The belly of a drone has an opening of 179 x 97 mm with 6 mm corners in a curved skin 0.9 mm thick, and needs a cover that lies flush in flight, drops away on command and pulls a parachute out by a cord; 200 are needed a year. Just over the opening's rear edge a bulkhead has a notch 40 mm wide and about 7 mm high for whatever holds the rear, and inside, walls stand 47 mm to each side of the middle. From the middle of the rear edge a slot 8 mm wide runs 17.5 mm back through the belly's skin; it stays open. At the front a servo arm, 2 mm thick, turns on an upright axis 9.5 mm ahead of the edge and reaches 17 mm, just below the skin; it turns away by 90°. The load is a 0.14 kg canopy at 8 g and about 8 N of air.

Held at the rear and caught at the front, the lid needs only one moving part, the servo arm. When that turns away, the front drops, the lid tips by 45° and its rear slides out.

It carries ribs, hooks, guides and an eye on a curved skin. Printed in PA12, all this is one piece without a tool; paint covers the outside.

The skin matches the belly's 0.9 mm, with 0.6 mm of gap at sides and front and 1.2 mm at the rear. Ribs 2 mm wide bring the depth to 3 mm round the edge and at two crossbars. Two tongues, 12 mm wide, reach 5 mm behind the opening's rear edge.

A ramped pad at the front leads the arm on as it closes. Tapered lugs near the front run 0.3 mm from the bay's walls and centre the lid as it is drawn shut. The cord is tied to an eye with a 3 mm hole. The lower edge of the eye's foot follows the skin, which slopes there, and ends 0.45 mm deep in it over all its 8 mm. With a level foot, one corner would stand about 0.4 mm out of the lid's outside, which would then not be flush, and the other edge would hang 1 mm clear of the skin.

The model, in CadQuery:

```python
"""Parachute lid. Flush in the belly: two tongues hold its rear, the latch servo's arm its front.

Places count from the aircraft's origin: x forward, with the opening's rear edge at 157.5 and its front edge at 336.5;
y to the left from the opening's middle; z up from the wing's chord plane, which lies above the lid.
"""

import math
import cadquery as cq

SIDES = (1, -1)  # left, right
FIT = 0.2  # play of tabs, glued seats and printed fits
WING = [(88, 366, 19, 13, 0, 0), (114, 366, 19, 13, 0, 0), (140, 349, 18.5, 12.7, 0, 0), (170, 321, 18, 12.3, 0, 0), (200, 298, 17.5, 12, 0, 0),
        (250, 268, 16.5, 11.5, 0, 0), (300, 244, 15.5, 11, 0, 0), (400, 200, 13.5, 10, 0, 0), (500, 155, 11.5, 9, 0, 0), (560, 120, 10.2, 8, 0, 0),
        (600, 84, 9.3, 7.5, 0, 0), (640, 28, 8, 6, 1, 0), (665, -28, 6.5, 4.5, 3, 0), (682, -85, 4, 3, 6, 6), (690, -128, 1.5, 1.5, 8, 19)]
ROOT_TE = 20
TE_HALF = 1.7  # a blunt trailing edge, so that the mould fills
POD = [(0, 517, -22, 1, 1, 1), (10, 516, -22, 1, 0.98, 0.89), (18, 514, -21, 1, 0.95, 0.55), (26, 512, -18, 0.99, 0.91, 0.04), (38, 507, -12, 0.98, 0.81, 0),
       (52, 498, -6, 0.95, 0.62, 0), (65, 485, 0, 0.87, 0.40, 0), (73, 473, 3, 0.70, 0.26, 0), (79, 460, 6, 0.42, 0.17, 0), (85, 445, 8, 0.16, 0.10, 0),
       (93, 425, 11, 0.03, 0.04, 0), (105, 398, 15, 0, 0, 0), (118, 373, 20, 0, 0, 0), (130, 356, 25, 0, 0, 0)]
HUMP = [(0, 0), (0.025, 18), (0.08, 32), (0.2, 38.5), (0.4, 40.5), (0.65, 42), (0.85, 40), (0.92, 33), (0.968, 10), (0.995, 0), (1.1, 0)]
KEEL = [(0, 0), (0.025, 6), (0.08, 13), (0.2, 21), (0.4, 26), (0.65, 33), (0.85, 29), (0.92, 20), (0.968, 6), (0.995, 0), (1.1, 0)]
FAIRING = [(0, 0), (0.86, 0), (0.92, 0.05), (0.968, 0.65), (0.995, 1), (1.1, 1)]
FAIRING_UP, FAIRING_DOWN = 22, 16
POD_STATIONS = [-0.09, -0.045, 0, 0.04, 0.08, 0.12, 0.17, 0.22, 0.28, 0.34, 0.41, 0.48, 0.56, 0.64, 0.71, 0.78, 0.84, 0.88, 0.91, 0.93, 0.945, 0.958, 0.969, 0.979, 0.988, 0.997, 1.008, 1.02]
SKIN = 0.9
WING_GAP = 0.65  # between the shells' flanges and the panels
REAR_X = 156
FRONT_X = 335
BAY_Y = 47
ARM_T = 2
LID_X, LID_Y, LID_R, LID_GAP = (REAR_X + 1.5, FRONT_X + 1.5), BAY_Y + 1.5, 6, 0.6
LID_TONGUE_Y = 13
LID_TONGUE_W = 12
LID_TONGUE_L = 5
LID_GUIDE_X, LID_GUIDE_L, LID_GUIDE_PLAY = LID_X[1] - 9, 5, 0.3  # lugs that centre the lid between the bay's walls
LATCH_Z = -48.8
LID_EYE = (212, 32)


def curve(rows, column=1):
    """A smooth function through a column of the rows, which never overshoots them."""
    xs, ys = [r[0] for r in rows], [r[column] for r in rows]
    steps = [b - a for a, b in zip(xs, xs[1:])]
    rates = [(b - a) / h for a, b, h in zip(ys, ys[1:], steps)]
    slopes = [*rates, rates[-1]]
    for _ in range(12):
        for k, (p, q, g, h) in enumerate(zip(rates, rates[1:], steps, steps[1:]), 1):
            fair = (3 * (h * p + g * q) - h * slopes[k - 1] - g * slopes[k + 1]) / (2 * (g + h))
            slopes[k] = math.copysign(min(abs(fair), 3 * abs(p), 3 * abs(q)), p) if p * q > 0 else 0

    def at(x):
        k = sum(x >= start for start in xs[1:-1])
        t, h = (x - xs[k]) / steps[k], steps[k]
        return (1 + 2 * t) * (1 - t) ** 2 * ys[k] + t * (1 - t) ** 2 * h * slopes[k] + t * t * (3 - 2 * t) * ys[k + 1] + t * t * (t - 1) * h * slopes[k + 1]
    return at


def crossing(inside, low, high):
    """Where inside() ends between low and high."""
    for _ in range(26):
        middle = (low + high) / 2
        low, high = (middle, high) if inside(middle) else (low, middle)
    return low


def spaced(a, b, count):
    return [a + (b - a) * k / (count - 1) for k in range(count)]


def foil(u, face):
    """The reflexed wing section, 1 at its thickest; u squared is the share of the chord, face 1 the upper side."""
    power = 1.5 if face > 0 else 1.2
    thickest = 1 / (1 + 2 * power)
    return u * max(1 - u * u, 0) ** power / (math.sqrt(thickest) * (1 - thickest) ** power)


ACROSS = [curve([(k, math.copysign(POD[abs(k)][0], k), *POD[abs(k)][1:]) for k in range(1 - len(POD), len(POD))], c) for c in range(1, 7)]
ALONG = [curve([(math.sqrt(share), height) for share, height in rows]) for rows in (HUMP, KEEL, FAIRING)]


def pod_point(u, row, face):
    """The outside of the drone's upper shell (face 1) or belly (-1): the wing's section carried inboard, with hump, keel and fairing on it."""
    y, nose, tail, hump, keel, fairing = (c(row) for c in ACROSS)
    a = abs(u)
    z = WING[0][2 if face > 0 else 3] * (nose - tail) / (WING[0][1] - ROOT_TE) * foil(a, face) + TE_HALF * a + (SKIN + WING_GAP) * math.tanh(12 * a)
    z += hump * ALONG[0](a) if face > 0 else keel * ALONG[1](a)
    z += fairing * ALONG[2](a) * (FAIRING_UP if face > 0 else FAIRING_DOWN)
    return cq.Vector(nose + (tail - nose) * u * (a + 0.02) / 1.02, y, face * math.copysign(z, u))


def pod_normal(u, row, face):
    along = pod_point(u + 0.002, row, face) - pod_point(u - 0.002, row, face)
    return (pod_point(u, row + 0.1, face) - pod_point(u, row - 0.1, face)).cross(along).normalized() * face


def on_skin(x, y, face):
    """The skin's point over or under x, y, and its outward normal."""
    row = crossing(lambda r: ACROSS[0](r) < y, 1 - len(POD), len(POD) - 1)
    u = crossing(lambda t: pod_point(t, row, face).x > x, 0, POD_STATIONS[-1])
    return pod_point(u, row, face), pod_normal(u, row, face)


def skin_z(x, y, face, depth=0):
    point, normal = on_skin(x, y, face)
    return point.z - depth / normal.z


def belly_band(xs, half, outer, inner):
    """A patch that follows the belly between two depths."""
    sections = []
    for x in xs:
        out, back = ([cq.Vector(x, y, skin_z(x, y, -1, depth)) for y in spaced(-half, half, 11)] for depth in (outer, inner))
        sections.append(cq.Wire.assembleEdges([
            cq.Edge.makeSpline(out), cq.Edge.makeLine(out[-1], back[-1]), cq.Edge.makeSpline(back[::-1]), cq.Edge.makeLine(back[0], out[0])]))
    return cq.Solid.makeLoft(sections)


LID_PIVOT = (LID_X[0], 0, skin_z(LID_X[0], LID_TONGUE_Y, -1, SKIN))
LID_EYE_Z = skin_z(*LID_EYE, -1, SKIN) + 4.5

xs = spaced(LID_X[0] - 2, LID_X[1] + 2, 7)
skin, ribs = belly_band(xs, LID_Y + 2, 0, SKIN), belly_band(xs, LID_Y + 1, SKIN / 2, 3)
length, middle = LID_X[1] - LID_X[0], sum(LID_X) / 2
floor = skin_z(LID_X[0] - LID_TONGUE_L, LID_TONGUE_Y + LID_TONGUE_W / 2, -1, SKIN + FIT)

windows = (
    cq.Workplane("XY", origin=(middle, 0, 0))
    .rarray((length - 10) / 3, 1, 3, 1)
    .rect((length - 10) / 3 - 2, 2 * BAY_Y - 8)
    .extrude(-100)
    .edges("|Z").fillet(LID_R - 2)
)
stiffener = (
    cq.Workplane("XY", origin=(middle, 0, 0))
    .rect(length - 8, 2 * BAY_Y - 4)
    .extrude(-100)
    .edges("|Z").fillet(LID_R)
    .cut(windows)
    .intersect(cq.Workplane(obj=ribs))
)

lid = (
    cq.Workplane("XY", origin=(middle + LID_GAP / 2, 0, 0))
    .rect(length - 3 * LID_GAP, 2 * (LID_Y - LID_GAP))
    .extrude(-100)
    .edges("|Z").fillet(LID_R)
    .intersect(cq.Workplane(obj=skin))
    .union(stiffener)
)

x, foot = LID_X[0], LID_PIVOT[2] + 0.1
for s in SIDES:
    tongue = (
        cq.Workplane("XZ", origin=(0, s * LID_TONGUE_Y, 0))
        .polyline([(x - LID_TONGUE_L, floor), (x + 2.5, floor), (x + 4, foot), (x + 10, foot), (x + 7, floor + 1.6), (x - LID_TONGUE_L, floor + 1.6)])
        .close()
        .extrude(LID_TONGUE_W / 2, both=True)
    )
    lid = lid.union(tongue)

# ramped pad for the latch arm
seat, top = LATCH_Z + ARM_T / 2, skin_z(LID_X[1], 0, -1, SKIN / 2)
pad = (
    cq.Workplane("YZ", origin=(LID_X[1] - LID_GAP, 0, 0))
    .polyline([(-3, seat), (3, seat), (8, top), (-8, top)])
    .close()
    .extrude(-8)
)
lid = lid.union(pad)

# tapered guides
outer, inner = BAY_Y - LID_GUIDE_PLAY, BAY_Y - 3.5
edge, root = (skin_z(LID_GUIDE_X + LID_GUIDE_L / 2, y, -1, SKIN / 2) for y in (outer, inner))
for s in SIDES:
    guide = (
        cq.Workplane("YZ", origin=(LID_GUIDE_X, 0, 0))
        .polyline([(s * y, z) for y, z in ((inner, root), (outer, edge), (outer, edge + 4), (outer - 1.7, edge + 8), (inner, edge + 8))])
        .close()
        .extrude(LID_GUIDE_L)
    )
    lid = lid.union(guide)

# eye for the canopy's cord
eye = (
    cq.Workplane("YZ", origin=(*LID_EYE, LID_EYE_Z))
    .moveTo(4, 0)
    .threePointArc((0, 4), (-4, 0))
    .polyline([(y, skin_z(LID_EYE[0], LID_EYE[1] + y, -1, SKIN / 2) - LID_EYE_Z) for y in spaced(-4, 4, 5)], includeCurrent=True)  # its foot follows the skin
    .close()
    .moveTo(0, 0)
    .circle(1.5)
    .extrude(2, both=True)
)
lid = lid.union(eye)

result = lid
```
